One shaft design serves three joints of a small robot. It takes torque from a strain wave gear's cup to a clamped hub. Distances run from the cup's mounting face.

- **Cup boss:** 12.5 mm across, bore 5 mm. On a 9 mm circle it has four M2 clearance holes and, opposite each other, two 2.5 H7 dowel holes.
- **Bearings:** 15 × 21 × 4 from 1.5 mm; 10 × 19 × 5 from 8 mm; 8 × 14 × 4 from 24.5 mm, used in two of the joints. The first one's inner ring is 16.9 mm outside.
- **Hub:** bore 10 mm, from 13.5 to 19.5 mm, with a keyway for a 3 × 3 × 10 key.
- **Potentiometer:** 8 mm D bore, 0.5 mm flat, from 29 to 37 mm.

Torque is 4.8 N m repeatedly and 9 N m in a collision. The gear's teeth must run true to the bearings. Six shafts a year.

True running decides the form: one stepped shaft, 37 mm long, turned from 303 stainless with its journals ground. They are 15, 10 and 8 mm, each 0.004 mm under size, and fall in one direction, so every bearing slides on from the same end.

A 16.5 mm collar backs the first bearing and touches only its inner ring. A 4.99 mm pilot centres the cup. At 9 N m the two dowels carry 9 / 0.009 = 1000 N each. Their holes are 2.52 mm, loose on purpose: the dowels are bonded, because a press fit would swell the 15 mm journal round them. Four M2 threads, 5.5 mm deep, hold the cup down.

The keyway is 1.8 mm deep. Taking only an 8.2 mm core there, 9 N m gives 83 MPa in shear. The last 6.5 mm has the flat for the potentiometer.

The part in FreeCAD (millimetres):

```python
"""Output shaft. The cup's mounting face lies at z = -15, and distances from it run toward -z."""

import math
import FreeCAD as App
import Part
from FreeCAD import Vector

PITCH = {2: 0.4, 2.5: 0.45, 3: 0.5}
LEAD = 0.3  # lead-in of seats and shaft ends
SLIP, CENTRING = 0.04, 0.01  # play: of the shaft's end in the potentiometer, and of the pilot that centres the cup
DOWEL_D = 2.5
PRESS = 0.02  # the bonded dowels' holes are reamed this much over size
DOWEL_LOOSE = DOWEL_D + PRESS
BEARINGS = {  # bore, outside, width, flange's diameter and thickness
    "Pivot": (3, 8, 4, 9.5, 0.9),  # F693, static rating 180 N
    "Knee": (3, 10, 4, 11.5, 1),  # F623, 220 N
    "Hip": (5, 13, 4, 15, 1),  # F695, 430 N
    "Input": (4, 9, 4, 10.3, 1),  # F684
    "Output": (10, 19, 5, 21, 1),  # F6800, 840 N
    "Cup": (15, 21, 4, 0, 0),  # 6702, 580 N
    "Stub": (8, 14, 4, 0, 0),  # MR148, 385 N
    "Trunnion": (15, 21, 4, 0, 0)}  # 6702
BORE, _, WIDTH, _, FLANGE = (dict(zip(BEARINGS, column)) for column in zip(*BEARINGS.values()))
G6 = {3: 0.005, 4: 0.008, 5: 0.008, 15: 0.01}  # journals of other shafts are this much under size, within ISO g6
H5 = 0.004  # the output shaft's journals, which centre the gear's teeth, are a push fit, ISO h5
JOURNAL = {kind: d - (H5 if kind in ("Cup", "Output", "Stub") else G6[d]) for kind, d in BORE.items()}
SUNK = {kind: WIDTH[kind] - FLANGE[kind] for kind in BEARINGS}  # how far each goes into its seat
OUTPUT_D = BORE["Output"]
SHIM_T = 0.5
KEY_W = 3
KEY_L = 10
KEY_SUNK = 1.8
CUP_L = 15
BOSS_D = 12.5
BOSS_BORE = 5
BOSS_PCD = 9
BOSS_DOWEL_DEPTH = 5  # in the output shaft, with play, and bonded with retaining compound and activator, so that the journal round them stays true
OUTPUT_LAND, OUTPUT_COLLAR_D, OUTPUT_COLLAR_T, BEARING_GAP = 0.5, 16.5, 1, 2.5
CUP_BEARING_Z = -CUP_L - OUTPUT_LAND - OUTPUT_COLLAR_T
CUP_SEAT_END = CUP_BEARING_Z - WIDTH["Cup"]
HOUSING_END = CUP_SEAT_END - BEARING_GAP - SUNK["Output"]
BAR_T = 6  # the clamped hub's thickness
HUB_Z = HOUSING_END - FLANGE["Output"] - SHIM_T - BAR_T / 2
KEY_Z = HUB_Z + (BAR_T - KEY_L) / 2
OUTPUT_STEP_Z, STUB_Z, STUB_D, OUTPUT_END = CUP_SEAT_END - 2, KEY_Z - KEY_L / 2 - 1, BORE["Stub"], -50.5  # the stub carries the 8 mm bearing in two of the joints, and its end holds the potentiometer's rotor in all three
OUTPUT_PILOT_L, OUTPUT_TAP, OUTPUT_FLAT_L = 1.5, 5.5, 6.5
BOSS_HOLES = [(BOSS_PCD / 2 * math.cos(math.radians(a)), BOSS_PCD / 2 * math.sin(math.radians(a))) for a in range(0, 360, 60)]
BOSS_DOWELS = BOSS_HOLES[::3]
BOSS_SCREWS = [hole for hole in BOSS_HOLES if hole not in BOSS_DOWELS]
POT_FLAT = 0.5
POT_Z = OUTPUT_END + OUTPUT_FLAT_L


def blind(shape, d, depth, points, lead=0):
    for x, y, z in points:
        shape = shape.cut(Part.makeCylinder(d / 2, depth, Vector(x, y, z - depth)))
        if lead:
            shape = shape.cut(Part.makeCone(d / 2, d / 2 + lead, lead, Vector(x, y, z - lead)))
    return shape


def tapped(shape, thread, points, depth):
    """Tapped to its depth and drilled two pitches further, in the face that looks along +z."""
    shape = blind(shape, thread, depth, points)
    return blind(shape, thread - PITCH[thread], depth + 2 * PITCH[thread], points)


def section(points):
    """A half section (radius, height) for revolving about z."""
    corners = [Vector(r, 0, z) for r, z in points]
    return Part.Face(Part.makePolygon(corners + corners[:1]))


def break_rims(shape, *rims, size=LEAD):
    """Chamfers the circular edges given as (diameter, height)."""
    circles = [e for e in shape.Edges if isinstance(e.Curve, Part.Circle)]
    return shape.makeChamfer(size, [e for e in circles if any(abs(2 * e.Curve.Radius - d) < 1e-3 and abs(e.Curve.Center.z - z) < 1e-3 for d, z in rims)])


tip, stub, small, large, pilot = STUB_D - SLIP, JOURNAL["Stub"], JOURNAL["Output"], JOURNAL["Cup"], BOSS_BORE - CENTRING
land, top = -CUP_L - OUTPUT_LAND, OUTPUT_PILOT_L - CUP_L
shaft = section([(0, OUTPUT_END), (tip / 2, OUTPUT_END), (tip / 2, POT_Z), (stub / 2, POT_Z), (stub / 2, STUB_Z),
                 (small / 2, STUB_Z), (small / 2, OUTPUT_STEP_Z), (large / 2, OUTPUT_STEP_Z),
                 (large / 2, CUP_BEARING_Z), (OUTPUT_COLLAR_D / 2, CUP_BEARING_Z), (OUTPUT_COLLAR_D / 2, land), (BOSS_D / 2, land), (BOSS_D / 2, -CUP_L),
                 (pilot / 2, -CUP_L), (pilot / 2, top), (0, top)]).revolve(Vector(0, 0, 0), Vector(0, 0, 1), 360)
shaft = break_rims(shaft, (tip, OUTPUT_END), (small, STUB_Z), (large, OUTPUT_STEP_Z), (pilot, top))
shaft = tapped(shaft, 2, [(x, y, -CUP_L) for x, y in BOSS_SCREWS], OUTPUT_TAP)
shaft = blind(shaft, DOWEL_LOOSE, BOSS_DOWEL_DEPTH + 1, [(x, y, -CUP_L) for x, y in BOSS_DOWELS], LEAD)

key_x, key_r, key_h = OUTPUT_D / 2 - KEY_SUNK, KEY_W / 2, (KEY_L - KEY_W) / 2
a = Vector(key_x, -key_r, KEY_Z - key_h)
b = Vector(key_x, key_r, KEY_Z - key_h)
c = Vector(key_x, key_r, KEY_Z + key_h)
d = Vector(key_x, -key_r, KEY_Z + key_h)
slot = Part.Wire([
    Part.Arc(a, Vector(key_x, 0, KEY_Z - KEY_L / 2), b).toShape(),
    Part.LineSegment(b, c).toShape(),
    Part.Arc(c, Vector(key_x, 0, KEY_Z + KEY_L / 2), d).toShape(),
    Part.LineSegment(d, a).toShape()])
shaft = shaft.cut(Part.Face(slot).extrude(Vector(KEY_W, 0, 0)))

shaft = shaft.cut(Part.makeBox(1, STUB_D, OUTPUT_FLAT_L, Vector(STUB_D / 2 - POT_FLAT, -STUB_D / 2, OUTPUT_END)))

result = shaft.removeSplitter()
Part.show(result)
```
